- Covers the front of an upright tube of foam discs on a toy launcher. Discs, 43 mm across and 4 mm thick, are slid in from behind, beneath it.
- Datum: the tube's axis at its top rim; z up, front toward the muzzle.
- Tube: clear polycarbonate, bore 43.6 mm. Its neck is 45.9 mm across down to a shoulder at z −3, and 48.4 mm below that.
- The tube's wall is whole for 80° to either side of the front. Behind that it ends at z −7.2.
- The stack should stay in view, and fingers must be able to push the top disc home.
- Load: a child's fingers. It never comes off again.
- 40,000 a year.

The lid is the same clear polycarbonate as the tube, so a solvent joins the two for good, without screws, and the joint stays clear.

A skirt 3 mm deep and 1.4 mm thick goes round the neck with 0.04 mm to spare on the radius, close enough for solvent to fill. The skirt ends at the tube's shoulder and its outside is nearly flush with the tube below.

The lid spans 160°, just the part where the tube has a full wall. Behind that it is cut away, with a hollow in the middle of its edge for a fingertip. Its plate is 1.6 mm thick and starts at z 1.4. With the tube's rear wall ending at −7.2, that leaves 8.6 mm of height for a 4 mm disc to slide in.

Everything draws along the axis, so the mould needs no slides.

The model, in build123d:

```python
"""Magazine lid. The tube's top rim, z 0 in the brief, is at z = 137.5 here; x runs to the front."""

import math
from build123d import *

SLIM = math.tan(math.radians(0.6))
MAGAZINE_R = 24.7
MAGAZINE_BORE = 21.8
MAGAZINE_TOP = 137.5
LID_WRAP = 160


def join(*solids):
    add(list(solids))


def cut(*solids):
    add(list(solids), mode=Mode.SUBTRACT)


def both(half):
    """An outline from its half at +y."""
    return [*half, *((p[0], -p[1], *p[2:]) for p in reversed(half))]


def polar(r, degrees, at=(0, 0)):
    return at[0] + r * math.cos(math.radians(degrees)), at[1] + r * math.sin(math.radians(degrees))


def corners(outline, z, inset, insets):
    """Start, end, centre and turn of each corner, moved inward by inset. A radius that any of the insets uses up is left sharp."""
    if sum(a[0] * b[1] - a[1] * b[0] for a, b in zip(outline, outline[1:] + outline[:1])) < 0:
        outline = outline[::-1]
    points, found = [Vector(p[0], p[1], z) for p in outline], []
    for k, point in enumerate(points):
        u, v = (point - points[k - 1]).normalized(), (points[(k + 1) % len(points)] - point).normalized()
        n, m = Vector(-u.Y, u.X), Vector(-v.Y, v.X)
        turn, r = math.atan2(u.cross(v).Z, u.dot(v)), (*outline[k], 0)[2]
        side, tip = math.copysign(1, turn), point + (n + m) * (inset / (1 + n.dot(m)))
        r = r - side * inset if r and all(r - side * d > 0.15 for d in insets) else 0
        run = r * math.tan(abs(turn) / 2)
        found.append((tip - u * run, tip + v * run, tip - u * run + n * (side * r), math.degrees(turn) if r else 0, v))
    for (_, end, _, _, v), (start, *_) in zip(found, found[1:] + found[:1]):
        assert (start - end).dot(v) > 1e-4, f"the side after {end} is used up"
    return [c[:4] for c in found]


def stack(outline, *levels):
    """An outline extruded through levels (z, inset): draft and chamfers in one feature, with true planes and cones."""
    rings, faces = [corners(outline, z, d, [d for _, d in levels]) for z, d in levels], []
    for low, high in zip(rings, rings[1:]):
        for k, (start, end, centre, turn) in enumerate(low):
            if turn:
                faces.append(Face.revolve(Edge.make_line(start, high[k][0]), abs(turn), Axis(centre, (0, 0, turn))))
            faces.append(Face(Wire.make_polygon([low[k - 1][1], start, high[k][0], high[k - 1][1]])))
    for ring in (rings[0], rings[-1]):
        edges = []
        for k, (start, end, centre, turn) in enumerate(ring):
            edges.append(Edge.make_line(ring[k - 1][1], start))
            if turn:
                edges.append(Edge.make_three_point_arc(start, centre + (start - centre).rotate(Axis.Z, turn / 2), end))
        faces.append(Face(Wire(edges)))
    return Solid(Shell(faces))


def block(outline, root, tip, edge=0, draft=SLIM, inset=0):
    """A pad or pocket that has its size at z = root and narrows toward z = tip, where its edge may be chamfered."""
    up, taper = math.copysign(1, tip - root), inset + (abs(tip - root) - edge) * draft
    return stack(outline, (root, inset), *([(tip - up * edge, taper)] if edge else []), (tip, taper + edge))


def turned(profile, at=(0, 0), start=0, angle=360):
    """A profile (r, z) revolved about the upright through at."""
    with BuildPart(mode=Mode.PRIVATE) as feature:
        with BuildSketch(Plane((*at, 0), x_dir=(*polar(1, start), 0), z_dir=(*polar(1, start - 90), 0))):
            Polygon(*profile, align=None)
        revolve(axis=Axis((*at, 0), (0, 0, 1)), revolution_arc=angle)
    return feature.solid()


seat, r, z = MAGAZINE_BORE + 1.19, MAGAZINE_R - 0.3, MAGAZINE_TOP
with BuildPart() as lid:
    join(turned([(0, z + 1.4), (seat - 1.6, z + 1.4), (seat - 1.2, z), (seat, z), (seat, z - 3), (r, z - 3), (r - 0.1, z + 1.8), (r - 1.3, z + 3), (0, z + 3)]))
    cut(block(both([(9, 10, 10), polar(20, LID_WRAP / 2), polar(40, LID_WRAP / 2), (-40, 40)]), z + 4, z - 4))

result = lid.part
```
